- Corner post at the rear of a free-standing 12 kV switch cabinet, left and right. It ties floor, rails and lifting point together and carries the covers.
- Height: it stands on the floor sheet. The roof's underside is 2246.5 above that.
- Rails to the other rear post meet its inner side, 45 from the side sheet, and reach 40 forward from the rear cover. Rails to the front posts meet its front, 80 from the rear cover.
- Cover screws, 4.8 tapping, sit 72.5 above the floor and then every 420, six in a row. The side sheet's row is 60 from the rear face, the rear cover's row 22.5 from the outer side.
- A lifting plate, 41 x 76 x 12, sits in its top. If two of four points lift 420 kg, each pulls 2.1 kN.
- Damp indoor rooms, up to 40 °C.
- 1,200 a year. Dedicated tooling is allowed above 1,000.

The rails fix the outline at 45 x 80, and the lifting plate needs a hollow of 41 x 76. A C-section in 2 mm DC01 gives both. At 1,200 a year a roll set is allowed, so the holes are punched in the coil and the section is rolled, which saves four long brake bends a post.

Lips 20 wide turn in along the open side. They give the cross rails a face to be welded to and leave a 40 mm gap for coating the inside.

Straight pull is small: 2,060 N over 358 mm² at a row of holes is 6 MPa.

The 3.8 pilot holes let the cover screws cut their own thread. Both rows are symmetrical about mid-length, so the same post, turned end for end, fits the other corner. The lips also carry fourteen 5 mm holes. At 2245 long the post stays 1.5 below the roof. It is powder coated with the welded frame against the damp.

The part in build123d (millimetres):

```python
"""Rear post. z = 0 is its mid-length, 1122.5 above the floor sheet; x runs inward from the outer side, y forward from the rear face."""

import math
from build123d import *

def polar(radius, angle):
    return Vector(radius * math.cos(math.radians(angle)), radius * math.sin(math.radians(angle)))


def bearing(way):
    return math.degrees(math.atan2(way.Y, way.X))


def grid(xs, ys, centre=(0, 0)):
    return [Vector(centre) + (x, y) for x in xs for y in ys]


def pair(apart):
    return -apart / 2, apart / 2


STEEL = 2
TAPPING_PILOT = 3.8
HEIGHT = 2250
POST_W, POST_D, POST_LIP, POST_L = 45, 80, 20, 2245
SHEET_SCREW_Y, SHEET_SCREW_Z = 60, [420 * (k - 2.5) for k in range(6)]
POLE_PITCH = 210
TIE_HOLE = 5
TIE_EDGE = 8
POST_TIES = [POLE_PITCH * k for k in range(-3, 4)]
PLANES = {"x": (Plane.YZ, 1), "y": (Plane.XZ, -1), "z": (Plane.XY, 1)}
ORIGIN = Vector(0, 0)


def circles(d, *centres):
    with BuildSketch() as sketch:
        with Locations(*centres or [ORIGIN]):
            Circle(d / 2)
    return sketch.sketch


def folded(corners, t, radii=None):
    """The section of a folded strip, from the corners of its middle line and their inside radii."""
    corners = [Vector(corner) for corner in corners]
    ways = [bearing(b - a) for a, b in zip(corners, corners[1:])]
    with BuildSketch() as sketch:
        with BuildLine():
            for side in (-t / 2, t / 2):
                here = corners[0] + polar(side, ways[0] + 90)
                for corner, before, after, inside in zip(corners[1:], ways, ways[1:], radii or [t] * len(ways)):
                    turn = (after - before + 180) % 360 - 180
                    radius = math.copysign(inside + t / 2, turn)
                    centre = corner + polar(radius / math.cos(math.radians(turn / 2)), before + turn / 2 + 90)
                    bend = ThreePointArc(*(centre + polar(side - radius, before + turn * share + 90) for share in (0, 0.5, 1)))
                    Line(here, bend @ 0)
                    here = bend @ 1
                Line(here, corners[-1] + polar(side, ways[-1] + 90))
            for end in (0, -1):
                Line(*(corners[end] + polar(side, ways[end] + 90) for side in pair(t)))
        make_face()
    return sketch.sketch


def pad(sketch, axis, start, end, mode=Mode.ADD):
    """Extrudes a sketch between two places on an axis."""
    plane, sign = PLANES[axis]
    extrude(plane.offset(sign * min(start, end)) * sketch, amount=abs(end - start), dir=plane.z_dir * sign, mode=mode)


def cut(sketch, axis="z", start=-HEIGHT, end=HEIGHT):
    pad(sketch, axis, start, end, Mode.SUBTRACT)


def make_front_post():
    near, x, y = STEEL / 2, POST_W - STEEL / 2, POST_D - STEEL / 2
    with BuildPart() as piece:
        pad(folded([(x, POST_LIP), (x, near), (near, near), (near, y), (x, y), (x, POST_D - POST_LIP)], STEEL), "z", *pair(POST_L))
        cut(circles(TAPPING_PILOT, *grid((SHEET_SCREW_Y,), SHEET_SCREW_Z)), "x", 0, STEEL)
        cut(circles(TIE_HOLE, *grid((POST_LIP - TIE_EDGE, POST_D - POST_LIP + TIE_EDGE), POST_TIES)), "x", POST_W - STEEL, POST_W)
    return piece.part


with BuildPart() as piece:
    add(make_front_post())
    cut(circles(TAPPING_PILOT, *grid((POST_W / 2,), SHEET_SCREW_Z)), "y", 0, STEEL)

result = piece.part
```
